The lid of a small robot joint has to keep out dust and splashing water to IP54, and it is opened for service. It closes a round housing, 76 mm outside, whose rim is cut at 19° to the square; the rim's flat land runs from 36 to 37.6 mm radius, measured square to the axis. The lid's edge laps over the rim with an inner radius of 38.3 mm. Metal posts stop the lid, so that 2.17 mm remains between lid and land, square to the land. A circuit board inside reaches 33.8 mm radius. What fills the gap must need little force, as only three M3 screws hold the plastic lid. 12,000 a year.

The posts fix the gap, so the seal must take up errors of a moulded lid and a cast rim at low force. Closed-cell EPDM foam does this and does not soak up water. Solid rubber would push much harder for the same squeeze and could bow the lid between its three screws.

The foam is 3 mm thick, squeezed to 2.17 mm, or 28 %.

The slanted cut turns the round rim into an ellipse, longer by 1/cos 19° = 1.058. The gasket is cut flat to that shape: 38.1 mm half-width and 40.3 mm half-length outside, 35 and 37 mm inside. It therefore lies on the rim without stretching. Outside, it has 0.2 mm to the lid's edge at the land, which centres it. Its cut edge stands square to the slant, though, and at the rim's low end leans out by 2.17 × sin 19° = 0.7 mm; there the lid's edge pushes the top of the soft foam in by 0.5 mm. Inside, it overhangs the land by 1 mm, so a small shift does not uncover it, and it still clears the board by 1.2 mm. Die cutting from sheet gives the whole shape.

The part in CadQuery (millimetres):

```python
"""Small lid gasket, drawn flat and not yet squeezed: z = 0 lies on the housing's slanted rim, z is square to that rim and x runs the long way."""

import math
import cadquery as cq

GASKET_T = 3
GASKET_W = 3

body_d = 76
rim_slant = 19
body_r = body_d / 2

stretch = 1 / math.cos(math.radians(rim_slant))
outer_r = body_r + 0.1
inner_r = body_r - GASKET_W

gasket = (
    cq.Workplane("XY")
    .ellipse(outer_r * stretch, outer_r)
    .ellipse(inner_r * stretch, inner_r)
    .extrude(GASKET_T)
)

result = gasket
```
